Datum for this piston is the end of the 5.95 mm rod it drives, with the gripper shut; forward is towards the rod. The piston works in a 16 mm bore at up to 0.6 MPa from either side and moves 4.5 mm forward. It must then stop the mechanism itself by landing on the bore's flat floor, 7.5 mm ahead of the datum, round an 8 mm opening. The cap is 10.3 mm behind.

Rod-side air enters through a 1 mm hole in the bore wall, 0.5 mm ahead of the datum, and must stay connected over the whole stroke. An M3 screw from the rear clamps the piston to the rod with 1,500 N. Its head is 5.7 mm across and 3 high, with an O-ring that seals in a 5.8 mm bore, and its shank reaches 2 mm to the rod. The piston also carries a 16 x 11.2 x 1.6 mm seal and a 15 x 10 x 3 mm slit magnet ring. Make 2,000 a year.

6061-T6 is light and doesn't disturb the magnet. I turn it in two chuckings and hard anodise it.

The piston is 12 mm long. Its front hub stands 3 mm ahead of the rod's end, so it lands after exactly 4.5 mm, on a ring between 8 and 11.4 mm. The seal groove is at the rear, 2.1 mm wide on an 11.2 mm floor, and so stays behind the side air hole throughout. Only a short land beside it is 15.9 mm across. Ahead of that the piston is 15 mm, which leaves 0.5 mm all round for air to pass the magnet.

The rod sits in a 6 mm socket 3 mm deep. A 2 mm web is clamped between the rod's end and the screw's head. Allowing for chamfers, about 13 mm² carries the 1,500 N, or 115 MPa in compression, under half the yield. The magnet's groove is 3.2 mm wide, and the ring's slit lets it spring in.

The part in CadQuery (millimetres):

```python
"""Piston: z runs forward from its rear face, 9 mm behind the rod's end."""

import cadquery as cq

BREAK = 0.3  # chamfer on outside edges
BORE = 16
RECESS_D = 17
ROD_HOLE = 6
PISTON_LEN, PISTON_D, PISTON_RIM_D = 12, BORE - 0.1, 15
SEAL_Z, SEAL_GROOVE_W, SEAL_GROOVE_D = 0.9, 2.1, 11.2
MAGNET_Z, MAGNET_W, MAGNET_BORE = 3.7, 3.2, 10
RIM_Z, STEP_D, STEP_Z, HUB_D = 7.8, 12.8, 8.8, 12
HOLLOW_D, PISTON_HOLLOW = 9.5, 3
BOLT_SEAT_D, BOLT_SEAT_Z, BOLT_HOLE, SOCKET_Z = 5.8, 7, 3.4, 9


def turned(*corners):
    """A turned piece, from its outline as (diameter, z)."""
    return (
        cq.Workplane("XZ")
        .polyline([(d / 2, z) for d, z in corners])
        .close()
        .revolve(360, (0, 0, 0), (0, 1, 0))
    )


def bored(d, depth, lead=BREAK):
    """A flat-bottomed bore along -z, with a lead-in."""
    return turned((0, 0), (d + 2 * lead, 0), (d, -lead), (d, -depth), (0, -depth))


def piston_outline():
    """From the hub's face back to the rear face, without the grooves."""
    return [(HUB_D - 2 * BREAK, PISTON_LEN), (HUB_D, PISTON_LEN - BREAK), (HUB_D, STEP_Z + (STEP_D - HUB_D) / 2), (STEP_D, STEP_Z), (STEP_D, RIM_Z),
            (PISTON_RIM_D - 2 * BREAK, RIM_Z), (PISTON_RIM_D, RIM_Z - BREAK), (PISTON_RIM_D, MAGNET_Z), (PISTON_D, MAGNET_Z), (PISTON_D, SEAL_Z + SEAL_GROOVE_W),
            (PISTON_RIM_D, SEAL_Z + SEAL_GROOVE_W), (PISTON_RIM_D, BREAK), (PISTON_RIM_D - 2 * BREAK, 0)]


def groove(d, z, width):
    """The ring cut away by an outside groove down to d."""
    return turned((d, z), (2 * RECESS_D, z), (2 * RECESS_D, z + width), (d, z + width))


piston = (
    turned((0, PISTON_LEN), *piston_outline(), (0, 0))
    .cut(groove(SEAL_GROOVE_D, SEAL_Z, SEAL_GROOVE_W))
    .cut(groove(MAGNET_BORE, MAGNET_Z, MAGNET_W))
)

# Hollow, seat of the bolt's head, and socket for the rod
hollow = bored(HOLLOW_D, PISTON_HOLLOW).rotate((0, 0, 0), (1, 0, 0), 180)
bolt_seat = (
    bored(BOLT_SEAT_D, BOLT_SEAT_Z - PISTON_HOLLOW)
    .rotate((0, 0, 0), (1, 0, 0), 180)
    .translate((0, 0, PISTON_HOLLOW))
)
socket = bored(ROD_HOLE, PISTON_LEN - SOCKET_Z).translate((0, 0, PISTON_LEN))
piston = piston.cut(hollow).cut(bolt_seat).cut(socket)
piston = piston.faces(">Z").workplane(origin=(0, 0, PISTON_LEN)).hole(BOLT_HOLE)

result = piston
```
